A parcel robot shows its state by a blue light band at each corner, and this piece spreads the light at two opposite corners, so 1,800 are needed a year. Take the corner's centre as datum, with heights from the floor: the body's skin is R95 there at 25 mm height, runs on into a straight side and an end bowed at R900, and leans in 3°; the band fills the space between a skirt ending at 45 mm and a shell edge at 61 mm, and ends 42 mm behind the centre along one side and 1 mm short of the centre's line across the end, where the shell comes down from above; these ends are taken at 61 mm height, and spread by 3° downward. Two pillars with M4 threads end at 45 mm height, on a radius of 74, at 22° and 70° from the robot's long axis; they also hold an arc-shaped LED board, radii 66 to 88, from 8° to 84°, which shines outward and has socket pins under it at radius 71, 46°.

The band has to glow evenly and take kicks, which suits diffusing polycarbonate, injection moulded. With the LED board described above it won't glow evenly: the board ends at 84°, so the last 50 mm of the band along the side, about a quarter of its length, have no LED behind them, and nor have the last 11 mm across the end, beyond 8°. The board's designer is therefore asked to draw it on to 90° and then straight along the side for 40 mm, and the other way to 2°, with LEDs to both ends. The lens suits that longer board: its foot reaches under it, and at least 1 mm past both its ends. With its straight piece the board no longer fits all four corners: the other two need its mirror image. Until the board is changed, the band misses its even glow.

The section is an L. Its upright wall is the visible band, and its foot, 2.5 mm thick, lies on the pillars under the LED board. The same two screws then hold lens and board, through 4.5 mm holes in the foot. The outer face leans 3° with the body and the inner face 1° the other way, so the wall thins from 3.6 mm at the foot to about 2.7 mm at the top and leaves the mould freely. The inside corner has a 1.5 mm radius, which still clears the board's edge.

The top and both ends stay 0.8 mm inside the shell's opening, because the shell is lowered over the lens. A notch in the foot's inner edge gives room to the socket's pins.

The part in CadQuery (millimetres):

```python
"""Lens left. The light band of the front left and rear right corners.

Drawn in place at the front left: the origin is on the floor in the robot's middle, x forward, y to the left, z up.
The corner's centre lies at x = 131.84, y = 91.
"""

from math import asin, cos, degrees, radians, sin, sqrt, tan
import cadquery as cq

CLEAR = {2.5: 2.9, 3: 3.4, 4: 4.5, 5: 5.5, 6: 6.6}
HALF_LENGTH, HALF_WIDTH, CORNER_R, BOW_R = 232, 186, 95, 900
SHELL_Z = 25
LEAN = 3
HOOD_GAP = 0.8
DRAFT = 1
COVE_R = 1.5
LENS_Z, LENS_TOP, LENS_X, LENS_Y = 45, 61, 90, 92
LENS_WALL, LENS_FOOT_T, LENS_FOOT_W = 3.6, 2.5, 28
LAMP_ANGLE = 46
LAMP_SCREW_R = 74
LAMP_SCREW_SPREAD = 24
SIDES = (1, -1)
CORNER_Y = HALF_WIDTH - CORNER_R
CORNER_X = HALF_LENGTH - BOW_R + sqrt((BOW_R - CORNER_R) ** 2 - CORNER_Y ** 2)
BOW_ANGLE = degrees(asin(CORNER_Y / (BOW_R - CORNER_R)))  # where the round corner meets the bowed end


def inset_at(z):
    """How far the leaning wall has come in at this height."""
    return (z - SHELL_Z) * tan(radians(LEAN))


def on_corner(radius, angle):
    return CORNER_X + radius * cos(radians(angle)), CORNER_Y + radius * sin(radians(angle))


def section(angle):
    """The band's section, standing on the corner's centre and facing this way."""
    a, draft = radians(angle), radians(DRAFT)
    wall = CORNER_R - inset_at(foot) - LENS_WALL
    cove = COVE_R / tan(radians(45 + DRAFT / 2))
    plane = cq.Plane(origin=(CORNER_X, CORNER_Y, 0), xDir=(cos(a), sin(a), 0), normal=(sin(a), -cos(a), 0))
    return (
        cq.Workplane(plane)
        .moveTo(CORNER_R - LENS_FOOT_W, LENS_Z)
        .lineTo(CORNER_R - inset_at(LENS_Z), LENS_Z)
        .lineTo(CORNER_R - inset_at(top), top)
        .lineTo(wall + (top - foot) * tan(draft), top)
        .lineTo(wall + cove * sin(draft), foot + cove * cos(draft))
        .tangentArcPoint((wall - cove, foot), relative=False)
        .lineTo(CORNER_R - LENS_FOOT_W, foot)
        .close()
    )


def corner_notch(low, high, inside=0.0):
    """The room of one corner's light, with sloping ends."""
    reach, slope = 200, (LENS_TOP - low) * tan(radians(LEAN))
    return (
        cq.Workplane("XY", origin=(LENS_X + inside - slope, LENS_Y + inside - slope, low))
        .rect(reach, reach, centered=False)
        .extrude(high - low, taper=LEAN)
    )


LAMP_SCREWS = [on_corner(LAMP_SCREW_R, LAMP_ANGLE + k * LAMP_SCREW_SPREAD) for k in SIDES]

top, foot = LENS_TOP - HOOD_GAP, LENS_Z + LENS_FOOT_T
hub = BOW_R - CORNER_R

side = section(90).extrude(-60)
corner = section(90).revolve(90 - BOW_ANGLE, (0, 0), (0, -1))
bow = section(BOW_ANGLE).revolve(BOW_ANGLE, (-hub, 0), (-hub, -1))

# room for the pins of the LED board's socket
socket = (
    cq.Workplane("XY")
    .box(14, 8, LENS_FOOT_T, centered=(True, True, False))
    .edges("|Z")
    .fillet(2)
    .rotate((0, 0, 0), (0, 0, 1), LAMP_ANGLE)
    .translate((*on_corner(CORNER_R - LENS_FOOT_W, LAMP_ANGLE), LENS_Z))
)
screws = (
    cq.Workplane("XY", origin=(0, 0, foot))
    .pushPoints(LAMP_SCREWS)
    .circle(CLEAR[4] / 2)
    .extrude(-LENS_FOOT_T)
)

result = (
    corner.union(side)
    .union(bow)
    .intersect(corner_notch(LENS_Z - 1, LENS_TOP, HOOD_GAP))
    .cut(screws)
    .cut(socket)
)
```
